Please design the rear half of a robot's ball-shaped head. A dealer must be able to take it off to reach the lamps behind the face. It carries no load beyond handling, and gets white paint.

Heights are from the neck's lower edge; "behind" means behind the upright plane through the head's axis, where the front half meets it.

- Front half: 242 mm across at its widest, 142 mm up; 82 mm at the neck; 257 mm tall
- Neck ring: 75.6 mm across, with M4 threads 10 mm up, 60 degrees to either side of straight back
- Tongues that join the halves: one per side, bonded inside the rear half, with M3 threads 154 mm up, 8 mm behind for the rear half and 8 mm ahead for the front half
- Ear caps, 78 mm across, centred 146 mm up: each has a snap peg for an 8.3 mm hole, 18 mm behind

We have no glass-fibre lay-up. 150 a year.

A half ball with a half neck has no undercut when it is pulled straight back, so it can be formed over a raised tool from ABS sheet, then trimmed, drilled and painted. The wall is 3 mm.

At the neck this leaves a 76 mm bore round the 75.6 mm ring, 0.2 mm of room at each side, so the ring centres the head. Two 4.5 mm holes take its screws.

The shell has to come off, so nothing bonds it to the front. Two 3.4 mm holes let M3 screws into the tongues. They lie about 11 mm from the ears' centres, and the caps hide them. As the tongues are bonded in this shell, its own two screws there can stay: the dealer pulls off the caps, then undoes the front half's pair and this shell's two at the neck. The pegs' 8.3 mm holes are 18 mm behind the joint, far enough to leave about 14 mm of wall to the edge.

That edge is trimmed 0.15 mm short of the middle plane, so that the halves close without forcing.

The part in build123d (millimetres):

```python
"""Head back. Heights count from the floor: the neck's lower edge lies at z = 1345. Behind is +y."""

import functools
import math
from build123d import *

SIDES = (1, -1)
FRONT, BACK = -1, 1
GLUE = 0.15  # gap at the joint with the front half, which is not bonded
SEAM = GLUE / 2  # how far the shell is trimmed back at the neck's lower edge
CLEAR = {3: 3.4, 4: 4.5, 5: 5.5, 6: 6.6, 8: 9, 10: 11}  # ISO 273 clearance holes
NECK_Z = 1345
WAIST = (104, 82, 82, 5)
HEAD_LOCK_Y = 8
HEAD_LOCK_Z = 1499
SKIRT = [(0, 254, 220, 220, 2.8), (30, 273, 239, 239, 2.8), (52, 281, 247, 247, 2.8), (90, 283, 250, 250, 2.8), (170, 279, 246, 246, 2.8),
         (270, 270, 237, 237, 2.7), (390, 254, 221, 221, 2.6), (500, 237, 204, 204, 2.6), (600, 215, 184, 184, 2.6), (700, 188, 160, 160, 2.6),
         (800, 155, 131, 131, 2.8), (870, 130, 106, 106, 3.3), (915, 110, 87, 87, 4.4), (934, *WAIST), (995, *WAIST)]
NECK_R = 42
BACK_FLAT = 85  # flat on the torso's back; the head has none
SCREEN_Z = 854
HEAD_WALL = 3
HEAD_STUB_Z = 1325
HEAD = [(41, 1362), (45, 1372), (61, 1383), (82, 1399), (98, 1417), (113, 1445), (121, 1487), (112, 1532), (84, 1572), (46, 1594), (0, 1602)]  # (radius, z)
EAR_Z = 1491
EAR_PEG_Y = 18
EAR_HOLE = 8.3
SONAR_D = 19
SKIRT_SONAR_X, SKIRT_SONAR_Z = 108, 335
SCREEN_HOLES = (100, 56)
SCREEN_LEAD_AT = (76, 913)
LEAD_HOLE = 10
HATCH_Z = 350
HATCH_T = 3
HATCH_SCREWS = (134, 160)
SWITCH_AT, SOCKET_AT, SWITCH_D, SOCKET_D = (-45, 625), (45, 625), 12, 20
SPEAKER_AT = (0, 720)
SPEAKER_PITCH = 53
GRILLE_D = 4
GRILLE_PITCH = 11
WAIST_SCREW_X = 22
WAIST_SCREW_Z = 977
NECK_SCREW_DZ = 10
NECK_SCREW_ANGLE = 35
HEAD_SCREW_ANGLE = 60
TOUCH_Z = 1172
TOUCH_HOLES = (180, 116)
BUTTON_X = 34
BUTTON_Z = 1062
STOP_HOLE = 22.5
START_HOLE = 19.5


def through(rows, count):
    """Rows at even steps, on curves that pass through the given ones and never overshoot them."""
    steps = [math.hypot(b[0] - a[0], max(abs(v - u) for u, v in zip(a[1:4], b[1:4]))) for a, b in zip(rows, rows[1:])]
    rates = [[(v - u) / h for u, v in zip(a, b)] for a, b, h in zip(rows, rows[1:], steps)]
    slopes = [rates[0], *([2 * p * q / (p + q) if p * q > 0 else 0 for p, q in zip(a, b)] for a, b in zip(rates, rates[1:])), rates[-1]]
    out = []
    for i in range(count):
        s, k = i * sum(steps) / (count - 1), 0
        while k < len(steps) - 1 and s > steps[k]:
            s, k = s - steps[k], k + 1
        t, h = s / steps[k], steps[k]
        out.append([(1 + 2 * t) * (1 - t) ** 2 * a + t * (1 - t) ** 2 * h * p + t * t * (3 - 2 * t) * b + t * t * (t - 1) * h * q
                    for a, b, p, q in zip(rows[k], rows[k + 1], slopes[k], slopes[k + 1])])
    return out


def slab(x=(-600, 600), y=(-600, 600), z=(-600, 1800)):
    """The room between the given bounds."""
    lows, highs = zip(sorted(x), sorted(y), sorted(z))
    return Solid.make_box(*(b - a for a, b in zip(lows, highs)), Plane(lows))


@functools.cache
def skirt_rows():
    return through(SKIRT, 64)


def skirt_row(z):
    a, b = next((a, b) for a, b in zip(skirt_rows(), skirt_rows()[1:]) if a[0] <= z <= b[0])
    return [u + (v - u) * (z - a[0]) / (b[0] - a[0]) for u, v in zip(a, b)]


def skirt_point(x, z, side):
    _, half, depth, _, fullness = skirt_row(z)
    return Vector(x, side * depth * math.sqrt(1 - abs(x / half) ** fullness), z)


def on_skirt(x, z, side):
    """The plane that touches the skirt's outside at x and z, on its front or back: x level, z outward."""
    along, up = skirt_point(x + 2, z, side) - skirt_point(x - 2, z, side), skirt_point(x, z + 9, side) - skirt_point(x, z - 9, side)
    return Plane(skirt_point(x, z, side), along * -side, along.cross(up) * -side)


@functools.cache
def head_body(inset):
    ends = [Vector(0, 1), Vector(-1, 0)]
    line = Edge.make_spline([Vector(*point) for point in HEAD], ends, scale=False)
    points = [line @ (k / 48) + Vector(0, 0, 1).cross(line % (k / 48)) * inset for k in range(48)] + [Vector(0, HEAD[-1][1] - inset)]
    with BuildPart() as head:
        with BuildSketch(Plane.XZ):
            with BuildLine():
                add(Edge.make_spline(points, ends, scale=False))
                Polyline(points[-1], (0, HEAD_STUB_Z), (points[0].X, HEAD_STUB_Z), points[0])
            make_face()
        revolve(axis=Axis.Z)
    return head.part


def facing(point, way):
    """A place whose z points the given way."""
    return Location(Plane(point, z_dir=way))


def on_head(way, y, z):
    """The place on the head's outside at y and z, on its left or right; z points outward."""
    return facing(*max(head_body(0).find_intersection_points(Axis((0, y, z), (1, 0, 0))), key=lambda hit: way * hit[0].X))


def grid(across, along):
    return [(a * across / 2, b * along / 2) for a in SIDES for b in SIDES]


AHEAD = (0, -1, 0)
BEHIND = (0, 1, 0)
HATCH_PLANES = [on_skirt(x, HATCH_Z + z, BACK) for x, z in grid(2 * HATCH_SCREWS[0], 2 * HATCH_SCREWS[1])]
SKIRT_SONARS = [on_skirt(side * SKIRT_SONAR_X, SKIRT_SONAR_Z, FRONT) for side in SIDES]
SWITCH_PLANE, SOCKET_PLANE, SPEAKER_PLANE = (on_skirt(*at, BACK) for at in (SWITCH_AT, SOCKET_AT, SPEAKER_AT))
SCREEN_LEAD_PLANE = on_skirt(*SCREEN_LEAD_AT, FRONT)
SPEAKER_HOLES = grid(SPEAKER_PITCH, SPEAKER_PITCH)
GRILLE = [((i + j / 2) * GRILLE_PITCH, j * GRILLE_PITCH * math.sqrt(0.75)) for i in range(-2, 3) for j in range(-2, 3) if abs(i + j) < 3]
BACK_PLACE = Location(Plane((0, BACK_FLAT, 0), (-1, 0, 0), BEHIND))
STOP_PLACE, START_PLACE = (BACK_PLACE * Pos(side * BUTTON_X, BUTTON_Z) for side in SIDES)
TOUCH_PLACE = BACK_PLACE * Pos(0, TOUCH_Z)
NECK_SCREWS = [Rot(0, 0, side * NECK_SCREW_ANGLE) * facing((0, -NECK_R, NECK_Z - NECK_SCREW_DZ), AHEAD) for side in SIDES]
HEAD_SCREWS = {side: [Rot(0, 0, way * HEAD_SCREW_ANGLE) * facing((0, side * (HEAD[0][0] + 0.15), NECK_Z + NECK_SCREW_DZ), (0, side, 0)) for way in SIDES] for side in (FRONT, BACK)}
HEAD_LOCKS = {side: [on_head(way, side * HEAD_LOCK_Y, HEAD_LOCK_Z) for way in SIDES] for side in (FRONT, BACK)}


def waist_screws(side):
    return [facing((way * WAIST_SCREW_X, side * (WAIST[1] + 0.1), WAIST_SCREW_Z), (0, side, 0)) for way in SIDES]


def shell_holes(shell, side):
    """The holes that are drilled in a shell after trimming: (place on its outside, diameter)."""
    if shell == "skirt":
        if side == FRONT:
            holes = [(plane.location, SONAR_D) for plane in SKIRT_SONARS] + [(SCREEN_LEAD_PLANE.location, LEAD_HOLE)]
            return holes + [(facing(skirt_point(x, SCREEN_Z + z, FRONT), AHEAD), LEAD_HOLE) for x, z in grid(*SCREEN_HOLES)]  # for the driver, behind the screen's seat
        holes = [(plane.location, 5) for plane in HATCH_PLANES] + [(SWITCH_PLANE.location, SWITCH_D + 0.5), (SOCKET_PLANE.location, SOCKET_D + 0.5)]
        return holes + [(SPEAKER_PLANE.location * Pos(*at), d) for spots, d in ((SPEAKER_HOLES, CLEAR[3]), (GRILLE, GRILLE_D)) for at in spots]
    if shell == "torso":
        holes = [(place, CLEAR[5]) for place in waist_screws(side)]
        if side == FRONT:
            return holes + [(place, CLEAR[4]) for place in NECK_SCREWS]
        return holes + [(STOP_PLACE, STOP_HOLE), (START_PLACE, START_HOLE)] + [(TOUCH_PLACE * Pos(*at), 4) for at in grid(*TOUCH_HOLES)]
    if shell == "head":
        reach = math.sqrt(max(HEAD)[0] ** 2 - EAR_PEG_Y ** 2)
        holes = [(place, CLEAR[4]) for place in HEAD_SCREWS[side]] + [(place, CLEAR[3]) for place in HEAD_LOCKS[side]]
        return holes + [(facing((way * reach, side * EAR_PEG_Y, EAR_Z), (way, 0, 0)), EAR_HOLE) for way in SIDES]
    return [(plane.offset(GLUE + HATCH_T).location, CLEAR[4]) for plane in HATCH_PLANES]


def drills(shell, side):
    return [Solid.make_cylinder(d / 2, 16, Plane(place * Pos(0, 0, -10))) for place, d in shell_holes(shell, side)]


side = BACK

with BuildPart() as head:
    add(head_body(0))
    add(head_body(HEAD_WALL), mode=Mode.SUBTRACT)
    add(slab(y=(-200, 0) if side == FRONT else (GLUE, 200), z=(NECK_Z + SEAM, 1700)), mode=Mode.INTERSECT)
    add(drills("head", side), mode=Mode.SUBTRACT)

result = head.part
```
